- Back wall of the slot into which a user pushes a polystyrene cassette, 54.5 mm long and 3 mm thick.
- Datum: x forward from the seated cassette's back edge, y up from the slot's floor.
- Sits in a pocket of an aluminium block, 3.3 mm deep and closed by a flat cover. Pocket back wall x −10, foot y −5, corners R3.5; below the floor its front wall is at x −0.05.
- Top flush with a deck that passes y 35.5 at x 0 and rises 9° to the back.
- An M3 screw crosses the pocket at x −5.5, y 29.
- The cassette needs 0.15 mm of play, and must not wedge when pressed at its front end. At the hardest point its heel bears 18 mm below the front lip.
- An actuator presses the heel back with about 12 N near the floor.
- Wet with sample, water or ethanol at times; 800 a year.

Wedging settles the material. With the push at the front end, friction at the heel turns the plate further and so raises its own pressure; the plate locks when the friction exceeds 18 / 54.5 = 0.33. Dry anodised aluminium can get there; acetal runs at about 0.2 and does not mind water or ethanol.

The piece is a flat plate, 3.3 mm thick to fill the pocket, 9.85 mm wide and about 42 mm tall, milled from sheet. Its front face is one unbroken wall at x −0.15. It carries on 4.9 mm below the slot's floor, so the heel never meets a joint, and the foot is trapped in the pocket.

At the top the face flares back by 3 mm to catch a cassette that is held askew. The lower corners have the pocket's 3.5 mm radius. The screw passes through a 3.4 mm hole and keeps the guide from lifting; the 12 N goes straight into the pocket's back wall.

The part in build123d (millimetres):

```python
"""Heel guide. The slot's flared back wall, of acetal: on metal the cassette's heel would lock under a push at the cassette's front end.
The brief's datum lies at x -6, y -15.5 here; z runs from the cover into the pocket."""

from math import radians, tan
from build123d import *

WELL_Z = 76
WELL_SLOPE = 9
AXIS_Z = 57
CASSETTE_T = 3
CASSETTE_BACK = -6
NOSE_FRONT = -16
CORNER_R = 3.5
DATUM_Z = CASSETTE_T / 2
SEAT_Z = -1.8
SLOT_PLAY = 0.15
SLOT_BACK = CASSETTE_BACK - SLOT_PLAY
HEEL_LOW = -20.5
HEEL_FLARE = 3
COVER_SCREWS = [(x, y) for x, top in ((-11.5, 13.5), (53.5, 4)) for y in (top, -33.5)]


def slope(degrees):
    return tan(radians(degrees))


def deck(x):
    """The point at x on the deck, with which the guide's top is flush."""
    return x, WELL_Z - AXIS_Z - x * slope(WELL_SLOPE)


def heel_outline():
    with BuildSketch() as outline:
        low = HEEL_LOW + 0.1
        Polygon((NOSE_FRONT, low), (SLOT_BACK, low), Vector(deck(SLOT_BACK)) - (0, HEEL_FLARE), deck(SLOT_BACK - HEEL_FLARE), deck(NOSE_FRONT), align=None)
        fillet(outline.vertices().sort_by(Axis.Y)[:2], CORNER_R)
    return outline.sketch


outline = heel_outline()
holes = COVER_SCREWS[:1]
d = 3.4
thickness = DATUM_Z - SEAT_Z

with BuildPart() as card:
    extrude(outline, thickness)
    with Locations(*holes):
        Hole(d / 2)

result = card.part
```
